A raised platform needs an edge that stops tools from being kicked off. This part forms it along one long side, and also helps to hold the guard rail.

- Platform: 3,094 mm long, with end boards 3 mm thick that this part covers at both ends.
- Datum is the walking surface. The edge must stand at least 150 mm above it (EN 280).
- The platform's side member reaches from 3 to 83 mm below the datum, and this part is welded to its outer face.
- Rail sockets 40 mm wide and 140 mm tall are welded to the inner face, and to the platform's floor, on which they stand over the side member. When people lean on the rail, each presses down with up to 14 kN. Its weld to the floor takes the equal pull upward.
- A rubber safety edge 22 mm high is bonded along the bottom.

Forty a year.

One flat sheet can be kick plate, cover for the side member and seat for the sockets. It is 3 mm S235, laser-cut, 3,100 mm long so that it covers both end boards, and 240 mm high.

It stands 152 mm above the walking surface, just over what the standard asks. It reaches 88 mm below, 5 mm past the side member, which leaves a ledge for the fillet weld. That lower part is also a flat, unbroken face for the rubber edge.

The sockets load the sheet in its own plane, where it is strong: 14,000 / (40 x 3) is 117 MPa directly under a socket, and it spreads out from there into the side member's weld. Thinner sheet would also warp more along the welds.

Outline edges are chamfered 0.3 mm by hand, because people grip and brush against the top edge.

CAD program (CadQuery, mm):

```python
"""Side toe board, built flat about its middle, with Y upward; the walking surface lies at y = -32."""

import cadquery as cq

EDGE_BREAK = 0.3  # ground by hand on the cut edges that lie open
LENGTH = 3100
TOE_T = 3
TOE_Z = (2970, 3210)  # heights of its lower and upper edge over the ground, with the walking surface at 3058


def plate(width, height, thickness, corner=2):
    """A rectangular plate on z = 0."""
    return (
        cq.Workplane("XY")
        .box(width, height, thickness, centered=(True, True, False))
        .edges("|Z")
        .fillet(corner)
    )


blank = plate(LENGTH, TOE_Z[1] - TOE_Z[0], TOE_T)

result = blank.faces("<Z or >Z").edges().chamfer(EDGE_BREAK)
```
